In the inlet valve of an acid dispenser a 5 mm ball lifts off its seat on every suction stroke. This part limits the lift, keeps the valve together when it is unscrewed, and seals the valve body to the block above.

Measured from the valve body's upper end face:
- Top of the seated ball: 2.7 mm below, on the axis. Lift wanted: 1.2 mm.
- Body: bore 6.4 mm, end face 8.2 mm across.
- Block: recess 9 mm in diameter, its shoulder 1.5 mm above, with a 5.6 mm opening in the middle.
- The seat's bore is 3 mm; the open path must not be narrower in area.
- Concentrated nitric and hydrochloric acid and peroxide, no metals leached, 15 to 40 °C, up to 2.5 bar.

We need 3,000 a year.

One piece can be stop, plug and gasket if it is soft and inert, so I choose PTFE, turned from bar and parted off.

The flange is 8.8 mm across and fills the 1.5 mm between valve body and block. Tightening the valve squeezes it, and it seals on both faces. Below it a plug, 6.5 mm in diameter and 1.5 mm long, pushes into the 6.4 mm bore. The 0.1 mm of tightness holds ball and seat in when the valve comes out, and a small chamfer starts it. The plug's length sets the lift: 2.7 - 1.5 = 1.2 mm.

Three 1.8 mm holes on a 3.8 mm circle pass the liquid. Their 7.6 mm² exceeds the seat bore's 7.1 mm². They leave a 2 mm land in the centre, where the ball touches, so the ball can't cover them. Their outer edges lie on 5.6 mm, flush with the block's opening. The flange's 0.1 mm of play to each side can cover less than 0.1 mm² of them, which still leaves 7.5 mm². The holes are drilled in a jig.

The model, in CadQuery:

```python
"""Ball stop."""

import cadquery as cq

TIGHT = 0.1
CAGE_D = 8.8
CAGE_H = 1.5
CAGE_HOLES, CAGE_HOLE, CAGE_PCD, CAGE_BORE, CAGE_PLUG = 3, 1.8, 3.8, 6.4, 1.5
CAGE = [(CAGE_BORE - 0.3, -CAGE_PLUG), (CAGE_BORE + TIGHT, 0.3 - CAGE_PLUG), (CAGE_BORE + TIGHT, 0), (CAGE_D, 0), (CAGE_D, CAGE_H)]


def spin(points):
    """Revolves a closed contour of (diameter, height) about Z."""
    return (
        cq.Workplane("XZ")
        .polyline([(d / 2, z) for d, z in points])
        .close()
        .revolve(360, (0, 0), (0, 1))
    )


def solid(points):
    """Closes a contour on its axis."""
    return [(0, points[0][1]), *points, (0, points[-1][1])]


# Plugs the inlet body, so that the valve comes out whole; its flange is the valve's gasket
result = (
    spin(solid(CAGE))
    .faces(">Z")
    .workplane(origin=(0, 0, 0))
    .polarArray(CAGE_PCD / 2, 0, 360, CAGE_HOLES)
    .hole(CAGE_HOLE)
)
```
